At the far end of a robot's forearm, this part holds the first wrist drive. 200 are needed a year.

Datum: the drive's seam plane and axis.

- The drive slides in from the seam as one unit: spigot 56 across, from 1.5 to 12 deep, then 53 to a depth of 38, then 50 to 57. Its board, 52 across, lies at 73 to 75 and must be reachable from behind.
- Four radial M3 screws hold it, 6.25 deep, at 45° to the tube. A 3 mm pin at 3.5 deep, on the tube's side, sets its angle.
- A rubber band, fixed to the next link, turns round the front rim: bore 61.8, to 10.7 deep. It must run clear, so the rim is 61 at most over the first 11 mm.
- Rear cap: 64 outside, spigot 57.5 x 6, two radial M3 set screws.
- Tube: axis 43 deep, square to the drive; end 42 from the drive's axis; outside 50, bore 45 for 14.5 mm; six radial M3 screws 6 from its end, pin notch on the seam's side.
- A 3.2 mm cable passes the drive into the tube.
- Load: 11 N m about the drive's axis, and 50 N of weight.

The drive goes in at the front and its board is reached from the back, so the body is a sleeve open at both ends, 64 mm across and 76 deep. A branch for the tube leaves its side.

The cable decides the bore. Beside the 50 mm part of the drive it needs more than its own 3.2 mm, and a 57 mm room leaves 3.5. That in turn leaves 3.5 mm of wall, which investment casting in A356 fills well. Milling the same shape from solid would waste most of the block.

Only the places that locate something are machined: the front face and the 56 mm seat, 12.5 mm long, for the drive, the rear face and a 58 mm recess for the cap, and the 44.9 mm spigot with its shoulder for the tube. The front rim is 61 across under the band, with countersinks for the four screws and a notch for the pin.

Torque and weight bend the spigot with 11 + 50 × 0.042 = 13 N m, under 3 MPa before the screw holes. Strength isn't the question here.

CAD program (CadQuery, mm):

```python
"""Forearm housing."""

import cadquery as cq

D, RIM, SEAT, SCREWS, BACK = 64, 61, 56, 4, -76
COLLAR = 1.5
BAND = 11
RIM_SCREW = 6.25
SUNK = 0.25
KEY_PIN = (3, 6)
TUBE_KEY_Z = 2.2
NOTCH_W = 3.04
NOTCH_DEPTH = 4
CAP_SPIGOT = 6
LINK_WALL = 2.5
LINK_SPIGOT = 14
LINK_BAND = 12
FORE_TUBE = 50
AXIS, BRANCH, SHOULDER, BLEND = -43, 52, 42, 2
CLEAR = {3: 3.4}

ROOM = D - 7
SEAT_DEPTH = BAND + 4
BRANCH_END = SHOULDER + LINK_SPIGOT
BRANCH_BORE = FORE_TUBE - 2 * LINK_WALL - 8
TUBE_SPIGOT = FORE_TUBE - 2 * LINK_WALL - 0.1


def lathe(*corners):
    """Revolves corners (diameter, z) about the z axis."""
    return cq.Workplane("XZ").polyline([(d / 2, z) for d, z in corners]).close().revolve(360, (0, 0), (0, 1))


def branch_lathe(*corners):
    """Revolves corners (diameter, x) about the axis of the branch."""
    section = cq.Workplane("XZ", origin=(0, 0, AXIS)).polyline([(x, d / 2) for d, x in corners]).close()
    return section.revolve(360, (0, 0), (1, 0))


# A housing before its seats are bored
housing = lathe((0, -COLLAR), (RIM, -COLLAR), (RIM, -BAND), (D, -BAND), (D, BACK), (0, BACK))
housing = housing.union(
    branch_lathe(
        (0, 0), (BRANCH, 0), (BRANCH, SHOULDER), (TUBE_SPIGOT, SHOULDER),
        (TUBE_SPIGOT, BRANCH_END - 0.5), (TUBE_SPIGOT - 1, BRANCH_END), (0, BRANCH_END),
    )
)
housing = housing.edges("%BSPLINE").fillet(BLEND)

# The room along a housing's axis, as its core leaves it
housing = housing.cut(
    lathe(
        (0, -COLLAR), (SEAT - 2, -COLLAR), (SEAT - 2, -BAND - 1),
        (ROOM, SEAT - ROOM - BAND - 3), (ROOM, BACK), (0, BACK),
    )
)
housing = housing.cut(branch_lathe((0, 0), (BRANCH_BORE, 0), (BRANCH_BORE, BRANCH_END), (0, BRANCH_END)))

# The front seat, and the key notch through its rim
housing = housing.cut(
    lathe((0, -COLLAR), (SEAT + 0.8, -COLLAR), (SEAT, -COLLAR - 0.4), (SEAT, -SEAT_DEPTH), (0, -SEAT_DEPTH))
)
housing = housing.cut(
    cq.Workplane("XY", origin=(RIM / 2, 0, -COLLAR)).rect(12, NOTCH_W).extrude(-NOTCH_DEPTH)
)

# The seat of the cap
housing = housing.cut(
    cq.Workplane("XY", origin=(0, 0, BACK)).circle((D - 6) / 2).extrude(CAP_SPIGOT + 0.5)
)

# The radial screws under a band: countersunk in a rim
sink = 6.72 + 2 * SUNK
rim_hole = (
    cq.Workplane("XZ", origin=(0, 0, -RIM_SCREW))
    .polyline([
        (RIM / 2, 0),
        (RIM / 2, sink / 2),
        (RIM / 2 - (sink - CLEAR[3]) / 2, CLEAR[3] / 2),
        (RIM / 2 - 4, CLEAR[3] / 2),
        (RIM / 2 - 4, 0),
    ])
    .close()
    .revolve(360, (0, 0), (1, 0))
)
for k in range(SCREWS):
    housing = housing.cut(rim_hole.rotate((0, 0, 0), (0, 0, 1), 180 / SCREWS + 360 * k / SCREWS))

# A thread is drawn plain, at its major diameter.
link_holes = (
    cq.Workplane("XZ", origin=(SHOULDER + LINK_BAND / 2, 0, AXIS))
    .circle(3 / 2)
    .extrude(FORE_TUBE / 2 - LINK_WALL, both=True)
)
for angle in (0, 60, 120):
    housing = housing.cut(link_holes.rotate((0, 0, AXIS), (1, 0, AXIS), angle))

# The hole for a radial pin in the spigot
housing = housing.cut(
    cq.Workplane("XY", origin=(SHOULDER + TUBE_KEY_Z, 0, AXIS))
    .circle((KEY_PIN[0] - 0.02) / 2)
    .extrude(FORE_TUBE / 2 - LINK_WALL)
)

# The screws of the cap
housing = housing.cut(
    cq.Workplane("XZ", origin=(0, 0, BACK + CAP_SPIGOT / 2 + 0.3)).circle(3 / 2).extrude(D / 2, both=True)
)

result = housing
```
